Each terminal of a control transformer has a fixed conductor that the wire is clamped against. Datum: the clamp screw's axis, at the conductor's underside; x towards the incoming wire.

- An M4 screw with a 2.5 mm point presses on top with 1,500 N. A steel cage, 8 mm wide inside and 8 mm long, pulls the wire up from below. The wire must not spread past the sides.
- The plastic housing has a slot 7.7 x 1.7 mm, entered from behind. Two sprung posts end at x = -10, and a wall stands at x = -6. The part must lock between them without tools. In front, the housing's next wall stands at x = 6.6; the wire comes through a tunnel in it, below the part.
- A push-in link enters from above at x = -8. Its sprung leg is 4.2 mm wide across the part and must be squeezed by 0.4 mm. Two links of 0.8 mm may share the place.
- One or two coil leads of 1 mm² each, or an earth lead of 1.5 mm², are soldered on at x = -17, clear of the plastic.
- 5.5 A; 200,000 a year.

Brass C260 strip, 1.5 mm thick, stamped and tinned, gives a conductor that solders well and costs one pass through a die.

The width is 7.5 mm. That leaves 0.25 mm to the cage on each side, too little for a strand bundle to escape. The section is 11 mm², or 0.5 A/mm². The screw's point puts 1500 / 4.9 = 306 MPa on the brass, so it will leave a mark, which does no harm.

Lugs 4 mm long stand out 0.8 mm on each side. They spread the posts on the way in and then fill the gap between posts and wall, so the bar can move neither way.

A hole of 3.8 x 1.8 mm between the lugs squeezes the link's leg and has room for two links. The lugs also give back some of the section that it takes.

The rear end turns up into a tail with a 2.5 mm eye, 9 mm above the underside, where the soldering iron stays away from the housing.

CAD program (FreeCAD, mm):

```python
"""Terminal bar."""

import FreeCAD as App
import Part
from FreeCAD import Vector

PLAY = 0.25
SCREW_X = 67
BAR_Z = 21
CAGE_T = 1.5
CAGE_W = 11
BAR_T, BAR_R, BAR_NOSE, BAR_BACK, BAR_LEG, EYE_D, EYE_Z = 1.5, 2, 6, 17, 12.5, 2.5, 30
BAR_W = CAGE_W - 2 * (CAGE_T + PLAY)
LUG_X, LUG_OUT = (57, 61), 0.8  # the bar's lugs snap in between two posts and the pocket's back wall
COUPLER_X = sum(LUG_X) / 2
COUPLER_HOLE = (1.8, 3.8)


def strip(points, thickness, radius):
    """Section of a strip with one square bend, about its middle line."""
    start, corner, end = points
    u = (start - corner).normalize()
    v = (end - corner).normalize()
    middle = (u + v).normalize()
    centre = corner + (u + v) * (radius + thickness / 2)
    outer = radius + thickness

    a, b = start - v * (thickness / 2), centre - v * outer
    c, d = centre - u * outer, end - u * (thickness / 2)
    e, f = end + u * (thickness / 2), centre - u * radius
    g, h = centre - v * radius, start + v * (thickness / 2)
    edges = [
        Part.LineSegment(a, b),
        Part.Arc(b, centre - middle * outer, c),
        Part.LineSegment(c, d),
        Part.LineSegment(d, e),
        Part.LineSegment(e, f),
        Part.Arc(f, centre - middle * radius, g),
        Part.LineSegment(g, h),
        Part.LineSegment(h, a),
    ]
    return Part.Face(Part.Wire([edge.toShape() for edge in edges]))


def bar_line():
    """Middle line of the bar, from the top of its solder tail to its nose at the tunnel."""
    leg = BAR_T / 2 - BAR_BACK
    return [Vector(leg, 0, BAR_LEG), Vector(leg, 0, BAR_T / 2), Vector(BAR_NOSE, 0, BAR_T / 2)]


section = strip(bar_line(), BAR_T, BAR_R)
bar = section.translated(Vector(0, -BAR_W / 2, 0)).extrude(Vector(0, BAR_W, 0))

# lugs, and the hole for the coupling links
lug_w = BAR_W + 2 * LUG_OUT
lugs = Part.makeBox(LUG_X[1] - LUG_X[0], lug_w, BAR_T, Vector(LUG_X[0] - SCREW_X, -lug_w / 2, 0))
bar = bar.fuse(lugs).removeSplitter()
hole = Part.makeBox(
    COUPLER_HOLE[0],
    COUPLER_HOLE[1],
    BAR_T,
    Vector(COUPLER_X - SCREW_X - COUPLER_HOLE[0] / 2, -COUPLER_HOLE[1] / 2, 0),
)
hole = hole.makeFillet(0.1, [e for e in hole.Edges if e.BoundBox.ZLength > BAR_T / 2])
bar = bar.cut(hole)

# solder eye
eye = Part.makeCylinder(EYE_D / 2, BAR_T, Vector(-BAR_BACK, 0, EYE_Z - BAR_Z), Vector(1, 0, 0))
bar = bar.cut(eye)

result = bar
Part.show(result)
```
